Spare conduit travels on a drum at the back of our robot, and it needs something at each end of the drum to keep the turns from slipping off.

The drum is a steel ring, 400 across and 150 wide, lying on its side with its axis level for transport; at work it leans back by 32°. The conduit is 48 thick and lies on it in two layers, so the coil is about 594 across. One M12 screw along the drum's axis ties both ends together. A spacer tube round the screw, 22 across and as long as the drum is wide, takes its clamping force. The front piece also gets the drum, the spacer and the support post welded to it; the rear one must come off to change the conduit. The post ends 190 mm below the axis, so the front piece carries the whole drum from there. The robot's floor cable, 20 thick and some 5 m long, hangs in loops over the top of the rear piece.

Allow a pull of 100 N outward at the rim of the coil. Hands get near it, and it sees paint mist. Two per robot, 800 a year.

Full discs would hold the turns too, but they would hide the conduit and weigh far more. A single upright bar across each end is enough, and the same bar serves front and rear.

It is 560 mm long, so each end reaches 280 mm from the axis. That is past the middle of the outer layer, which lies at 273 mm, so it still catches the outer turns.

The section is 40 × 8 mm. A 100 N pull at the tip gives 28 N m at the centre, where the 13.5 mm screw hole leaves 26.5 mm of width: about 99 MPa, safe for S235. The tip gives by some 2 mm against the drum.

The front bar works harder, where the post ends. There a pull at the upper tip has a lever of 470 mm and gives 47 N m. The loaded drum, taken as 20 kg, hangs some 170 mm behind that point when it leans back, and adds 33 N m. The floor cable, taken as 3.5 kg, hangs some 400 mm behind it and adds 14 N m. On the full 40 × 8 mm these 94 N m give about 220 MPa. S235 yields at 235 MPa, so the bar holds, but only by a factor of 1.07. That is too little while both weights are estimates: the bar must become 10 mm thick, which brings the stress down to 141 MPa and the factor up to 1.67, and the loaded drum and the cable must be weighed. The pull also rocks the whole drum, by up to 8 mm at the top.

S235 welds readily to drum and post. The bar is laser-cut flat with 3 mm corners, its edges are deburred for the hands, and it is painted.

CAD program (CadQuery, mm):

```python
"""Drum bar."""

import cadquery as cq

CLEAR = {3: 3.4, 4: 4.5, 5: 5.5, 6: 6.6, 8: 9, 10: 11, 12: 13.5, 16: 17.5}
AXIS = [(0, 0)]
BRACKET_T = 8
BAR_SIZE = (40, 560)


bar = (
    cq.Workplane("XY")
    .rect(*BAR_SIZE)
    .extrude(BRACKET_T)
    .edges("|Z")
    .fillet(3)
    .faces(">Z")
    .workplane(origin=(0, 0, BRACKET_T))
    .pushPoints(AXIS)
    .hole(CLEAR[12])
)

result = bar
```
